Please design the cover that closes the valve's top and houses its main spring under water pressure: 16 bar in service, 24 on test. Heights are from the joint face.

- Body: 156 mm register bore, six M10 bolts on 182 mm, the first 30° from the pipe's axis, 206 mm head. The cover must also press down the rim of a 155 mm sheet support, whose top lies 8 below the joint on a rubber bead of 140 to 148 mm.
- Spring nut: 82 mm across, with two 16 mm notches to radius 34.5, square to the pipe. Its rim travels between 76 and 158. The cover must stop it from turning, against 3 N m.
- Neck: M50 × 1.5, shoulder at 197, with a 42 mm sealed pilot reaching 11 below it.
- A G1/4 port, 12 deep, facing along the pipe, and a G1/8 vent plug near the top with a 15 mm seat.

Water from -5 to 105 °C; 1,500 a year.

A tall pressure vessel with a shaped inside suits a sand casting in grey iron, poured round one core held at both ends. The tower's bore tapers from 94 to 88 mm, which leaves at least 3 mm round the nut, so it can stay as cast. Two cast ribs, 8 mm wide, reach in to radius 38 and hold the nut by its notches.

The tower's wall is thinnest, 7.5 mm, where a 104 mm band is turned for the chuck. At 24 bar it carries 2.4 × 44.4/7.5 = 14 MPa.

The 12 mm flange seats on the joint face. Below it an 8 mm spigot fits the register, carries the O-ring in its side and presses the support's rim. The port and the vent get their own bosses, spot-faced square to their threads. The vent's 4 mm hole breaks through the outer edge of the room's sloping ceiling.

The part in CadQuery (millimetres):

```python
"""Top cover."""

import cadquery as cq

PLAY = 0.1  # off the shaft of a sliding or sealed fit
SQUEEZED = 2
GROOVE_W = 3.3
STOCK = 2.5
BLEND = 3
G1_4 = (13.157, 1.337)
G1_8 = (9.728, 0.907)
SPOT_D = 25
BOLT_HOLE = 11
TOP_PCD = 182
TOP_BOLTS = 6
REGISTER_D = 156
COVER_D, COVER_T, DOME_D, DOME_H = 203, 12, 160, 24
TOWER_FOOT_D, TOWER_D, BAND_D, BAND_FROM, SHOULDER_H, SHOULDER_R, CROWN_FOOT = 112, 107, 104, 154, 194, 16, 200
CROWN_D, TOWER_H = 63, 211
VENT_X, VENT_H, VENT_BOSS_D = 41, 198, 17
PORT_X, PORT_H, PORT_BOSS_D = 65, 37, 24
SPIGOT_H, SPIGOT_BORE, TOWER_BORES, TOWER_CEILING, NECK_STEP, TOP_SEAL_AT = 8, 138, (94, 88), 185, 197, -3.5
VENT_TAPPED, VENT_D, VENT_DEEP, PORT_DEEP = 12, 4, 26, 23
KEY_W, KEY_R, KEY_FROM, KEY_RAMP = 8, 38, 65, 15  # two ribs that keep the spring nut from turning
NECK_THREAD = (50, 1.5)
PILOT_D = 42
MEETING = "not (%LINE or %CIRCLE)"  # the curves where a boss or a rib runs into a round wall


def R(radius):
    """Marks a corner of an outline as rounded."""
    return -radius


def turned(*corners):
    """A round piece, from corners (diameter, height); a third number is a chamfer, or R(radius)."""
    points = [(corner[0] / 2, corner[1]) for corner in corners]
    sketch = cq.Sketch().polygon(points + points[:1])
    for d, z, size in (corner for corner in corners if len(corner) > 2):
        sketch.reset().vertices(cq.selectors.NearestToPointSelector((d / 2, z, 0)))
        if size > 0:
            sketch.chamfer(size)
        else:
            sketch.fillet(-size)
    return cq.Workplane("XZ").placeSketch(sketch.reset()).revolve(360, (0, 0, 0), (0, 1, 0))


def seal_groove(bore, z):
    inner, outer = bore - 2 * SQUEEZED, bore + 1
    low, high = z - GROOVE_W / 2, z + GROOVE_W / 2
    return turned((inner, low), (outer, low), (outer, high), (inner, high))


def cover_outside():
    """The skin of the cast dome and tower, with stock on its ends."""
    skin = turned((0, 0), (DOME_D + 9, 0), (DOME_D + 9, COVER_T - 3), (DOME_D - 27, COVER_T + 9, R(25)), (TOWER_FOOT_D, DOME_H, R(5)),
                  (TOWER_D, SHOULDER_H, R(SHOULDER_R)), (CROWN_D + 0.5, CROWN_FOOT, R(3)), (CROWN_D - 0.5, TOWER_H + STOCK), (0, TOWER_H + STOCK))
    skin = skin.rotate((0, 0, 0), (0, 0, 1), 180)

    port_from = TOWER_FOOT_D / 2 - 10
    port_boss = (
        cq.Workplane("YZ", origin=(port_from, 0, PORT_H - PORT_BOSS_D / 2))
        .slot2D(2 * PORT_BOSS_D, PORT_BOSS_D, 90)
        .extrude(PORT_X + 1.5 - port_from)
    )
    side = PORT_BOSS_D / 2 + 1
    skin = (
        skin.union(port_boss)
        .edges(cq.selectors.BoxSelector((port_from, -side, 2), (PORT_X + 2, side, PORT_H + side)))
        .edges(MEETING)
        .fillet(BLEND)
    )

    vent_boss = cq.Solid.makeCone(VENT_BOSS_D / 2 + 1.5, VENT_BOSS_D / 2, 16, cq.Vector(VENT_X, 0, VENT_H + 1 - 16))
    side = VENT_BOSS_D / 2 + 2.5
    return (
        skin.union(cq.Workplane(obj=vent_boss))
        .edges(cq.selectors.BoxSelector((VENT_X - side, -side, VENT_H - 15), (VENT_X + side, side, VENT_H + 0.9)))
        .edges(MEETING)
        .fillet(2)
    )


def tower_room():
    room = turned((0, -SPIGOT_H), (SPIGOT_BORE + 0.5, -SPIGOT_H), (SPIGOT_BORE, 4, R(4)), (TOWER_BORES[0], DOME_H - 7, R(10)),
                  (TOWER_BORES[1], TOWER_CEILING - 7, R(6)), (PILOT_D + 10, TOWER_CEILING), (0, TOWER_CEILING))
    side, top = KEY_W / 2, TOWER_CEILING + 1
    wall = TOWER_BORES[0] / 2 + 1
    point = (
        cq.Workplane("XZ")
        .polyline([(1, KEY_FROM - KEY_RAMP), (side, KEY_FROM + 2), (side, top), (-side, top), (-side, KEY_FROM + 2), (-1, KEY_FROM - KEY_RAMP)])
        .close()
        .extrude(-TOWER_D)
    )
    key = (
        cq.Workplane("YZ", origin=(-KEY_W, 0, 0))
        .polyline([(wall, KEY_FROM - KEY_RAMP), (KEY_R, KEY_FROM), (KEY_R - 0.5, top), (wall, top)])
        .close()
        .extrude(2 * KEY_W)
        .intersect(point)
    )
    return room.cut(key).cut(key.rotate((0, 0, 0), (0, 0, 1), 180)).edges(MEETING).fillet(2)


relief = NECK_THREAD[0] + 0.5
flange = turned((0, -SPIGOT_H), (REGISTER_D - PLAY, -SPIGOT_H, 0.8), (REGISTER_D - PLAY, 0), (COVER_D, 0, 0.5), (COVER_D, COVER_T, 1), (0, COVER_T))
band = turned((0, TOWER_H), (BAND_D, TOWER_H), (BAND_D, BAND_FROM), (TOWER_FOOT_D, BAND_FROM - 2), (TOWER_FOOT_D, TOWER_H + 5), (0, TOWER_H + 5))
neck = turned((0, TOWER_CEILING - 1), (PILOT_D, TOWER_CEILING - 1), (PILOT_D, NECK_STEP, 1), (relief, NECK_STEP), (relief, NECK_STEP + 3),
              (NECK_THREAD[0], NECK_STEP + 3), (NECK_THREAD[0], TOWER_H), (0, TOWER_H))
bolt_holes = (
    cq.Workplane("XY", origin=(0, 0, COVER_T))
    .polarArray(TOP_PCD / 2, 30, 360, TOP_BOLTS)
    .circle(BOLT_HOLE / 2)
    .extrude(-(COVER_T + 1))
)

cover = (
    cover_outside()
    .union(flange)
    .cut(band)
    .cut(seal_groove(REGISTER_D, TOP_SEAL_AT))
    .cut(tower_room())
    .cut(neck)
    .cut(bolt_holes)
)

vent = cq.Workplane("XY", origin=(VENT_X, 0, VENT_H))
cover = (
    cover.cut(vent.circle(VENT_BOSS_D / 2 + 0.5).extrude(5))
    .cut(vent.circle(G1_8[0] / 2).extrude(-VENT_TAPPED))
    .cut(vent.circle(VENT_D / 2).extrude(-VENT_DEEP))
)

port = cq.Workplane("YZ", origin=(PORT_X, 0, PORT_H))
cover = (
    cover.cut(port.circle(SPOT_D / 2).extrude(5))
    .cut(port.circle(G1_4[0] / 2).extrude(-PORT_DEEP))
)

result = cover
```
